Each pipe stand rests on two of these, one under each post, lying in the direction of the pipe. Take the post's axis as datum. The post is 48.3 mm outside, stands upright at mid-length and must be held against tipping.

A foot hinges on an M16 bolt 322 mm to either side, 50.75 mm above the floor. Each bolt runs through a pair of plates, 63.5 mm apart inside, which reach in to 222 mm and lie against your part. The foot's lugs swing in to 272 mm. Its pad, 124 mm square and centred under the bolt with its top 44.75 mm below it, must rock 11° either way.

The post brings 8.9 kN down, and 890 N along the pipe at 1,006 mm above the floor. That makes 5.8 kN at the worse foot. Floors are rough. We need 1,200 a year.

The bolt load bends this part like a beam held at the post, and the post's hole takes metal from just that spot. Counting only what the hole leaves of the tube there, 5.8 kN × 322 mm / 7,280 mm³ = 257 MPa. That is past the yield of S235, so I use S355 with a 6.35 mm wall.

Stock 63.5 mm square tube fills the gap between the fork plates, so they weld flat to its sides with 48 mm of overlap. Centred on the bolts' height, it leaves 13 mm over the pad, just enough for 11° of rocking.

It is sawn 540 mm long. The ends stop 52 mm short of the bolts, which keeps them 2 mm clear of the swinging lugs.

A 48.5 mm hole is sawn through both walls. The post passes right through and is welded at two levels, so it is held against tipping by the tube's full height.

CAD program (build123d, mm):

```python
"""Foot tube."""

from build123d import *

POST_D = 48.3
FOOT_TUBE = 63.5
FOOT_WALL = 6.35
FOOT_L = 540
POST_HOLE = POST_D + 0.2


def box_tube(width, height, wall, length):
    """Hollow section along y."""
    with BuildPart() as tube:
        with BuildSketch(Plane.XZ):
            RectangleRounded(width, height, 1.5 * wall)
            RectangleRounded(width - 2 * wall, height - 2 * wall, 0.5 * wall, mode=Mode.SUBTRACT)
        extrude(amount=length / 2, both=True)
    return tube.part


with BuildPart() as tube:
    add(box_tube(FOOT_TUBE, FOOT_TUBE, FOOT_WALL, FOOT_L))
    Hole(POST_HOLE / 2)

result = tube.part
```
